Four long leaves wrap the foot of a daffodil candlestick's stem and form the place where people pick it up. This one faces right. Heights are from the top of the collar that it stands on.

- It lies on a conical spigot, 15 mm high. The cone that the leaves share has a radius of 5.8 mm at the bottom and widens 4° a side.
- Each leaf covers a quarter of the circle. Up to 46 mm they meet edge to edge and are welded along the seams.
- The stem and two wires inside reach 5.5 mm from the axis.
- Above the seams it should be a free blade that leans outward, with its tip at about 120 mm.
- 3 N on the tip must not bend it for good, and it must not prick.
- The holder and candle weigh about 5 N.
- 2,000 a year.

A flat blade would fail here. With 3 N on a tip 73 mm above the seams, a 0.6 mm strip 12.7 mm wide sees about 290 MPa, more than soft steel takes. Curved to a quarter of the cone, the same section has a modulus of about 2.9 mm³ and sees about 75 MPa. So the leaf is a gutter all the way up. Where the blade narrows, its strength has to be tested.

It is laser-cut from 0.6 mm DC01 steel and pressed in one stroke. Up to 46 mm the edges are straight and follow the quarter lines, with 0.1 mm left between neighbours for the weld. Above that they swell to about 14 mm width, then narrow to a tip rounded to about 1 mm.

The inside follows the cone to 58 mm, runs nearly upright, and bends outward on a 100 mm radius. The tip ends about 22 mm from the axis, clear of the stem and wires.

The part in CadQuery (millimetres):

```python
"""Right leaf."""

import math
import cadquery as cq

SHEET = 0.6  # leaves, cup, blossom and sepals
TIP_R = 1  # all points of leaves and petals are rounded alike, so that they don't prick
SEAM = 0.1  # between butted edges
HEIGHT = 250
ROOT_R, SHEAF_ANGLE, SHEAF_H, LEAF_BEND = 5.8, 4, 46, 100
SLIM = dict(start=58, knee=(10.4, 86), end=(24, 125))
LEAF = dict(form=SLIM, length=120, edge=[(6.8, 64), (5.8, 88), (3, 109)])


def sheaf(height):
    """The (radius, height) of the cone that spigot and leaves share."""
    return ROOT_R + height * math.tan(math.radians(SHEAF_ANGLE)), height


def leaf_path(form, offset=0, past=3):
    """The ends and tangent points of a form along its midrib, run on past the root and offset outwards."""
    line = [sheaf(-past), sheaf(form["start"]), form["knee"], form["end"]]
    angles = [math.atan2(r2 - r1, h2 - h1) for (r1, h1), (r2, h2) in zip(line, line[1:])]

    def place(point, angle, along=0):
        return (
            point[0] + along * math.sin(angle) + offset * math.cos(angle),
            point[1] + along * math.cos(angle) - offset * math.sin(angle),
        )

    points = [place(line[0], angles[0])]
    for corner, before, after in zip(line[1:-1], angles, angles[1:]):
        reach = LEAF_BEND * math.tan(abs(after - before) / 2)
        points += [place(corner, before, -reach), place(corner, after, reach)]
    return points + [place(line[-1], angles[-1])]


def leaf_edges(size):
    """Both edges on the form, as (sideways, height): a quarter of the cone up to the sheaf's top, then the blade."""
    rows = [((sheaf(h)[0] - SEAM / 2) * math.sin(math.pi / 4), h) for h in (0, SHEAF_H)]
    rows += [*size["edge"], (TIP_R, size["length"] - TIP_R)]
    return [[(side * w, h) for w, h in rows] for side in (1, -1)]


# The pressed sheet, wrapped around the z axis on its +x side
inside = leaf_path(LEAF["form"])
outside = leaf_path(LEAF["form"], SHEET)[::-1]
sheet = (
    cq.Workplane("XZ")
    .moveTo(*inside[0])
    .lineTo(*inside[1])
    .tangentArcPoint(inside[2], relative=False)
    .lineTo(*inside[3])
    .tangentArcPoint(inside[4], relative=False)
    .lineTo(*inside[5])
    .lineTo(*outside[0])
    .lineTo(*outside[1])
    .tangentArcPoint(outside[2], relative=False)
    .lineTo(*outside[3])
    .tangentArcPoint(outside[4], relative=False)
    .lineTo(*outside[5])
    .close()
    .revolve(180, (0, 0, 0), (0, 1, 0))
    .rotate((0, 0, 0), (0, 0, 1), -90)
)

# The outline of the leaf: two curved edges, which start straight, and a blunt tip
right, left = leaf_edges(LEAF)
blade = (
    cq.Workplane("YZ")
    .moveTo(*right[0])
    .lineTo(*right[1])
    .spline(right[2:], includeCurrent=True)
    .tangentArcPoint(left[-1], relative=False)
    .spline(left[-2:0:-1], includeCurrent=True)
    .lineTo(*left[0])
    .close()
    .extrude(HEIGHT)
)

result = sheet.intersect(blade)
```
